Needed: the top of a palm-sized quadcopter, closing its fuselage and the tops of four ring guards. Datum: floor z = 0, nose −y, origin between the rotors, mm.

- Lower frame: seam z = 28 outside, 25.5 in the 47.2 bores at (±41.5, ±28.5). Sockets 2.9, floor z = 25.3, at radius 26.8 and −41°, 60° from each rotor (rear left; others mirrored) and at (±31.5, 0). Flat bosses at the same radius and 150°, z = 25.3, and at (0, 49.3), z = 26.4.
- Chin cover: fixing points (±12.2, −52.7), z = 28.
- Screws: 1.4 × 4, thread-forming.
- Infrared LEDs 5.0 across, axes along x at y = 0, z = 25.4, from x = ±44.3 outward. They lie in open cradles and must be held down.
- Camera head 18.8 wide, pivot y = −45.8, z = 35.6, tilting 92° each way from level; its front sweeps radius 14.5, its back 9.6. Its 4.0 trunnions lie in open saddles and must be shut in. The tilt gears need room in the left cheek, x = 11.25 to 14.0 with their screw; in the right cheek a stop arm must land on the solid front end.
- Servo boss 4.4 at y = −32.0, z = 31.9, also to be shut in.
- Power switch: plunger top (0, 3.2, 33.2), 1.6 N, travel 0.2, worked by thumb from outside.
- Barometer foam 7 × 7, top at z = 37.5, at (−5.4, 24.1).
- Label 11.4 × 14.5.
- Blue light must show through the guards.
- 200,000 a year; 1.5 m drops.

One moulding in light grey, unfilled ABS covers spine and guards, so no joint crosses the top and the lights shine through. The walls are 0.9.

Each guard ends in a bell mouth 4.9 wide that rises from the bore to a rim at z = 30 and blends into the fuselage. Spigots 2.8 across drop into the frame's sockets, or at 150° stand on its flat bosses, and take the screws from below, so the top shows no heads.

The camera's notch is 19.6 wide, 0.4 clear on each side of the head. Slots with a 4.2 crown close over the trunnions without locating them. A rib does the same for the servo's boss.

A separate button would need its own piece and a hole. Here the roof is thinned to 0.5 over about 20 × 35, save in the rear 9, where the label's pad brings it to about 0.7 or more, and a post ends 0.1 above the plunger. A press takes an estimated 6.7 N (17 N/mm over 0.3, and the switch's 1.6), to be tested. The gap scatters by 0.17: at the tight end the post rests on the plunger with 1.2 N, at the loose end a press takes about 10 N. A small ring under the roof backs the foam, and a raised pad takes the label.

CAD program (build123d, mm):

```python
"""Upper shell."""

import math
from functools import cache
from build123d import *

WALL = 0.9
DRAFT, RIB_DRAFT = 0.7, 0.6
ROTOR_X, ROTOR_Y = 41.5, 28.5
GUARD_R, BORE_R = 28.5, 23.6
LIP_Z = 25.5  # seam in the bores
SEAM_Z = 28  # seam round the outside
RIM_Z = 30
BELL_W, BLEND_R = 4.9, 3.5  # width of the bell mouth, and its blend into the fuselage
WING_X = 11.5
WING_Y = 46.7
VALLEY_R, VALLEY_X = 3, 51  # between the front and the rear guard
BACK = [(-60, 11.7, 45.3, 1.2, 17.4, 17.2, 43.5), (-48, 11.8, 45.9, 1.2, 17.4, 17.2, 44), (-36, 11.8, 46.1, 1.2, 17.2, 17, 43.8),
        (-24, 11.8, 46, 1.2, 16.3, 16.2, 40), (-12, 11.7, 45.4, 1.1, 16.2, 15.4, 38), (0, 11.6, 44.3, 1, 16.2, 15.1, 37),
        (12, 11.2, 42.7, 1, 16.2, 14.9, 36.3), (24, 10.5, 40.4, 1, 16.2, 14.6, 35.3), (36, 9.7, 37.5, 1, 16.2, 14.2, 34),
        (48, 8.8, 33.8, 0.9, 16.2, 13.6, 32), (60, 7.8, 30, 0.8, 16.2, 13, 29.4)]
PLAN = [(11.5, -56.1), (14.1, -53.5), (16.2, -19), (16.2, 45.6), (8.7, 53.5)]  # outline at the seam
NOSE_CENTRE, NOSE_R = (-47.3, 38.3), 8.2
TAIL_TOP = (8.8, 48.8, 33.7)
NOTCH_X, NOTCH_Y, CHEEK_X = 9.8, -35.7, 10.9  # the camera's notch, and the back of its side walls
TIP_Y = -51.3  # the cheeks are solid ahead of this
LABEL_W = 11.4
LABEL_L = 14.5
LABEL_PLANE = Plane((0, 19, 42.6), x_dir=(1, 0, 0), z_dir=(0, math.sin(math.radians(11)), math.cos(math.radians(11))))
KEY_Y, KEY_Z, KEY_R = 3.2, 44.95, 2.7
KEY_WALL, KEY_X, KEY_YS = 0.5, 10.2, (-15, 20)  # the key is the roof itself, thinned to give 17 N/mm
SYMBOL_DEPTH = 0.15
HOOP_YS = (-16, 30)  # ribs under the roof
PILOT_D = 1.1
BOSS_D, PILOT_L = 3, 4.2
SEAT_Z, JOINT_Z = 24.3, 25.3  # heads and bosses of the shell screws
RING_SCREW_R, RING_SCREW_ANGLES, ROOT_SCREW_ANGLE = 26.8, (-41, 60), 150
SPIGOT_D = 2.8  # the shell's bosses stand in the frame's sockets, at 150 degrees on flat bosses
WEB_SCREW, TAIL_SCREW, TIP_SCREW = (31.5, 0), (0, 49.3), (12.2, -52.7)
TAIL_SEAT_Z = 25.4
BOARD_T = 0.8
BOARD_Z = 28.6
BAROMETER_AT = (-5.4, 24.1)
FOAM_W = 7
FOAM_T = 8
FOAM_Z = BOARD_Z + BOARD_T + 0.1
SWITCH_H = 3.8
KEY_GAP = 0.1
LAMP_D = 5
SIDE_EMITTER = (44.3, 25.4)
PIVOT_Y, PIVOT_Z = -45.8, 35.6
TRUNNION_D = 4
CAP_D = TRUNNION_D + 0.2
SADDLE_W = 6
MODULE = 0.5
PINION_TEETH = 19
SECTOR_TEETH = 38
MESH_ANGLE = 15
CENTRES = MODULE * (PINION_TEETH + SECTOR_TEETH) / 2
SERVO_Y = PIVOT_Y + CENTRES * math.cos(math.radians(MESH_ANGLE))
SERVO_Z = PIVOT_Z - CENTRES * math.sin(math.radians(MESH_ANGLE))
SERVO_BOSS_D = 4.4


def lean(height, degrees=DRAFT):
    return abs(height) * math.tan(math.radians(degrees))


def polar(r, degrees, x=ROTOR_X, y=ROTOR_Y):
    return x + r * math.cos(math.radians(degrees)), y + r * math.sin(math.radians(degrees))


def rib(x0, x1, y0, y1, root, tip, draft=DRAFT):
    """A drafted block that has these sizes at its tip and grows toward its root."""
    ends = [Wire.make_polygon([(x0 - g, y0 - g, z), (x1 + g, y0 - g, z), (x1 + g, y1 + g, z), (x0 - g, y1 + g, z)])
            for g, z in ((lean(tip - root, draft), root), (0, tip))]
    return planar_loft(*ends)


def planar_loft(a, b):
    """The solid between two polygons whose sides are parallel."""
    p, q = ([e.start_point() for e in w.order_edges()] for w in (a, b))
    sides = [Face(Wire.make_polygon([p[k - 1], p[k], q[k], q[k - 1]])) for k in range(len(p))]
    return Solid(Shell([Face(a), Face(b), *sides])).fix()


def post(x, y, root, tip, d, draft=DRAFT):
    """A drafted round boss or core pin, d across at its tip."""
    at = Plane((x, y, root), z_dir=(0, 0, 1 if tip > root else -1))
    return Solid.make_cone(d / 2 + lean(tip - root, draft), d / 2, abs(tip - root), at) if draft else Solid.make_cylinder(d / 2, abs(tip - root), at)


def along_x(y, z, d, x0, x1):
    return Solid.make_cylinder(d / 2, x1 - x0, Plane((x0, y, z), z_dir=(1, 0, 0)))


def both(*solids):
    return [*solids, *(s.mirror(Plane.YZ) for s in solids)]


def four(*solids):
    return both(*solids, *(s.mirror(Plane.XZ) for s in solids))


def at_guard(solid, degrees=0):
    """Sets a feature that is drawn along +x about a rotor's axis on the rear left guard."""
    return solid.moved(Location((ROTOR_X, ROTOR_Y, 0), (0, 0, degrees)))


def ease(t):
    t = min(max(t, 0), 1)
    return t * t * (3 - 2 * t)


GUARD_SCREW_ANGLES = (*RING_SCREW_ANGLES, ROOT_SCREW_ANGLE)
GUARD_SCREWS = [polar(RING_SCREW_R, a) for a in GUARD_SCREW_ANGLES]
SHELL_SCREWS = [(sx * x, sy * y) for sx in (1, -1) for sy in (1, -1) for x, y in GUARD_SCREWS] + [(s * WEB_SCREW[0], 0) for s in (1, -1)]


def back_section(row, wall):
    y, crease_x, crease_z, crown, half, shoulder_x, shoulder_z = row
    corners = [Vector(half, y, SEAM_Z), Vector(shoulder_x, y, shoulder_z), Vector(crease_x, y, crease_z), Vector(0, y, crease_z + 2 * crown)]
    inward = [Vector(a.Z - b.Z, 0, b.X - a.X).normalized() for a, b in zip(corners, corners[1:])]
    shoulder, crease = (p + (m + n) * (wall / (1 + m.dot(n))) for p, m, n in zip(corners[1:3], inward, inward[1:]))
    shoulder = corners[1] + (shoulder - corners[1]) * 0.7  # keeps the flank even, although its inside is the longer curve
    foot = corners[0] + Vector(wall / inward[0].X, 0, 0)
    foot += (foot - shoulder) * (4 * bool(wall) / (shoulder_z - SEAM_Z))  # a room runs out below the seam
    other = lambda p: Vector(-p.X, p.Y, p.Z)
    return Wire([Edge.make_bezier(foot, shoulder, crease), Edge.make_three_point_arc(crease, (0, y, crease_z + crown - wall), other(crease)),
                 Edge.make_bezier(other(crease), other(shoulder), other(foot)), Edge.make_line(other(foot), foot)])


def nose_section(x, less):
    on = lambda degrees: Vector(x, *polar(NOSE_R - less, degrees, *NOSE_CENTRE))
    low, high = on(176.5) - Vector(0, lean(20, 3.5), 20), on(102) + Vector(0, 120, lean(120, 12))
    return Wire([Edge.make_line(low, on(176.5)), Edge.make_three_point_arc(on(176.5), on(140), on(102)),
                 *Wire.make_polygon([on(102), high, (x, high.Y, low.Z), low], close=False).edges()])


@cache
def back_loft(wall):
    return Solid.make_loft([back_section(row, wall) for row in BACK])


@cache
def back(wall=0):
    """The fuselage above the seam: crowned back, bevelled nose, flat cheeks and a faceted tail."""
    body = back_loft(wall)
    bevel = PLAN[0][0]
    body &= Solid.make_loft([nose_section(x, wall * (1.4 if abs(x) > bevel else 1) + abs(x) - bevel) for x in (-18, -bevel, bevel, 18)], ruled=True)
    cheek, waist, hip, tail = (Vector(*p, SEAM_Z) for p in PLAN[1:])
    facets = [(cheek, waist, cheek + Vector(-lean(10, 1), 0, 10)), (hip, tail, Vector(TAIL_TOP))]
    facets += [tuple(Vector(-p.X, p.Y, p.Z) for p in (b, a, c)) for a, b, c in facets] + [(tail, tail - Vector(1, 0, 0), Vector(TAIL_TOP))]
    for a, b, c in facets:
        body = body.split(Plane(a, z_dir=(b - a).cross(c - a)).offset(-wall), Keep.BOTTOM)
    return body


def bell_point(angle, t, wall):
    """The top of the rear left guard: a bell mouth that widens over the web and sweeps up into the fuselage."""
    out = (14 - 6.5 * math.cos(math.radians(angle - 20))) * t * t
    x, y = polar(BORE_R + wall + out, angle)
    u = min(out / (BELL_W - wall + 4 * ease(1 - abs(angle - 225) / 45)), 1)
    bell = (math.hypot(math.sqrt(1 - (1 - u) ** 2), 0.08) - 0.08) / 0.923
    web = math.exp(-(y / 17) ** 2)
    crest = RIM_Z - wall + 1.3 * web * ease((46 - x) / 26) + (0.9 + 2.8 * web) * ease((23 - x) / 14)
    return Vector(x, y, LIP_Z + (crest - LIP_Z) * bell)


@cache
def under_bell(wall=0):
    """All that lies under the bell mouth, or under its inside."""
    rings = [Wire([Edge.make_spline([bell_point(a, k / 14, wall) for a in range(0, 360, 10)], periodic=True, parameters=list(range(37)))]) for k in range(15)]
    return Solid.extrude(Shell.make_loft(rings).face(), (0, 0, -12))


def wing_plan(less=0, valley_x=None):
    """The rear left guard in plan, with its web and its root."""
    with BuildSketch() as plan:
        with Locations((ROTOR_X, ROTOR_Y)):
            Circle(GUARD_R - less)
        centre = ROTOR_X + math.sqrt((GUARD_R + VALLEY_R) ** 2 - ROTOR_Y ** 2)
        edge = [(valley_x, 0), (valley_x, ROTOR_Y)] if valley_x else [(centre, 0), (ROTOR_X, ROTOR_Y)]
        Polygon((WING_X + less / 2, 0), *edge, (ROTOR_X, WING_Y - less), (WING_X + less / 2, WING_Y - less), align=None)
        if not valley_x:
            with Locations((centre, 0)):
                Circle(VALLEY_R, mode=Mode.SUBTRACT)
    return plan.sketch.face()


def plan_solid(face, z0, z1):
    return Solid.extrude(face.moved(Location((0, 0, z0))), (0, 0, z1 - z0))


def ring_boss(angle):
    """A screw boss under the bell mouth, joined to it over its full width."""
    return at_guard(post(RING_SCREW_R, 0, 34, JOINT_Z, SPIGOT_D) + rib(BORE_R + 0.6, RING_SCREW_R - 0.5, -1, 1, 34, LIP_Z + 0.25), angle)


def trunnion_slot():
    slot = rib(NOTCH_X - 0.5, CHEEK_X + 0.4, PIVOT_Y - SADDLE_W / 2 - 0.1, PIVOT_Y + SADDLE_W / 2 + 0.1, SEAM_Z - 1, PIVOT_Z, 3)
    return slot + along_x(PIVOT_Y, PIVOT_Z, CAP_D, NOTCH_X - 0.5, CHEEK_X + 0.4)


def camera_notch():
    return rib(-NOTCH_X, NOTCH_X, -60, NOTCH_Y - 0.2, 50, SEAM_Z - 1, RIB_DRAFT)


def behind_notch():
    """The notch is open to the rear, under the roof's edge."""
    return rib(-CHEEK_X - 0.5, CHEEK_X + 0.5, NOTCH_Y + 0.1, NOTCH_Y + 3, 22, 47.5, 3)


@cache
def upper_skin():
    """Fuselage and guards as one solid, blended where they meet."""
    with BuildPart() as guard:
        add(under_bell() & plan_solid(wing_plan(), SEAM_Z, 40))
        add(under_bell() & post(ROTOR_X, ROTOR_Y, LIP_Z + 0.05, SEAM_Z, 2 * BORE_R + 3.6, 0))
    with BuildPart() as skin:
        add([back(), *four(guard.part)])
        joints = [e for e in skin.edges() if 12 < abs(e.center().X) < 17.5 and SEAM_Z + 1 < e.center().Z < 34.5 and e.bounding_box().size.Y > 15]
        fillet(joints, BLEND_R)
        with BuildSketch(LABEL_PLANE):
            RectangleRounded(LABEL_W + 1.6, LABEL_L + 1.6, 1)
        extrude(amount=-1.1, taper=-25)
    return skin.part


@cache
def make_upper_shell():
    """Spine, cheeks and the four bell mouths in one moulding, screwed from below."""
    cheek_walls = both(rib(NOTCH_X - 0.1, CHEEK_X - 0.2, -60, NOTCH_Y + 0.15, 50, 23, RIB_DRAFT) - behind_notch(),
                       rib(NOTCH_X - 0.1, 16, -60, TIP_Y - 0.2, 50, 23, RIB_DRAFT))
    hoops = [rib(-20, 20, y - 0.4, y + 0.4, 50, 34, RIB_DRAFT) - back_loft(2 * WALL) for y in HOOP_YS]
    key_post = post(0, KEY_Y, 50, BOARD_Z + BOARD_T + SWITCH_H + KEY_GAP, 1.4)  # a thumb flexes the roof, and this post presses the switch
    servo_cap = (rib(NOTCH_X + 0.1, CHEEK_X - 0.1, SERVO_Y - 2.3, SERVO_Y + 2.3, 50, SERVO_Z + 1.5, RIB_DRAFT)
                 - along_x(SERVO_Y, SERVO_Z, SERVO_BOSS_D + 0.1, 9, 12))  # shuts the servo's boss in its saddle
    foam_seat = post(*BAROMETER_AT, 44, FOAM_Z + FOAM_T, FOAM_W - 1) - post(*BAROMETER_AT, FOAM_Z + FOAM_T, 44, FOAM_W - 2.8)
    key_relief = (back_loft(KEY_WALL) & rib(-KEY_X, KEY_X, *KEY_YS, 36, 50, 1)) - key_post
    web_ribs = [rib(22, 40, 1.9, 2.7, 36, 28.6), rib(SIDE_EMITTER[0] + 2, SIDE_EMITTER[0] + 2.9, -1, 3, 36, SIDE_EMITTER[1] + LAMP_D / 2 + 0.05)]
    guard_room = (under_bell(WALL) & plan_solid(wing_plan(WALL, VALLEY_X - WALL), 24, 40)).cut(*web_ribs)
    guard_bosses = [under_bell(WALL / 2) & ring_boss(a) for a in GUARD_SCREW_ANGLES]
    with BuildPart() as shell:
        add(upper_skin())
        add(back(WALL).cut(*cheek_walls).cut(*hoops, key_post, servo_cap, foam_seat), mode=Mode.SUBTRACT)
        add(key_relief, mode=Mode.SUBTRACT)
        add(four(guard_room), mode=Mode.SUBTRACT)
        add([*four(*guard_bosses), *both(post(*WEB_SCREW, RIM_Z + 0.3, JOINT_Z, SPIGOT_D)), back(WALL / 2) & post(*TAIL_SCREW, 40, TAIL_SEAT_Z + 1, BOSS_D)])
        add([camera_notch(), *both(trunnion_slot())], mode=Mode.SUBTRACT)
        pilots = [post(x, y, JOINT_Z, SEAT_Z + 4.6, PILOT_D, 0) for x, y in SHELL_SCREWS] + [post(*TAIL_SCREW, TAIL_SEAT_Z, TAIL_SEAT_Z + 5, PILOT_D, 0)]
        add(pilots + both(post(*TIP_SCREW, SEAM_Z, SEAM_Z + PILOT_L, PILOT_D, 0)), mode=Mode.SUBTRACT)
        with BuildSketch(Plane((0, KEY_Y, KEY_Z - SYMBOL_DEPTH), x_dir=(1, 0, 0), z_dir=(0, 0.126, 1))):  # the power key's moulded symbol
            Circle(KEY_R)
            Circle(KEY_R - 0.5, mode=Mode.SUBTRACT)
            with Locations((0, -KEY_R)):
                Rectangle(2.8, 2, mode=Mode.SUBTRACT)
            with Locations((0, -KEY_R / 2)):
                Rectangle(0.5, KEY_R)
            Circle(0.6)
        extrude(amount=1, dir=(0, 0, 1), mode=Mode.SUBTRACT)
    return shell.part


result = make_upper_shell()
```
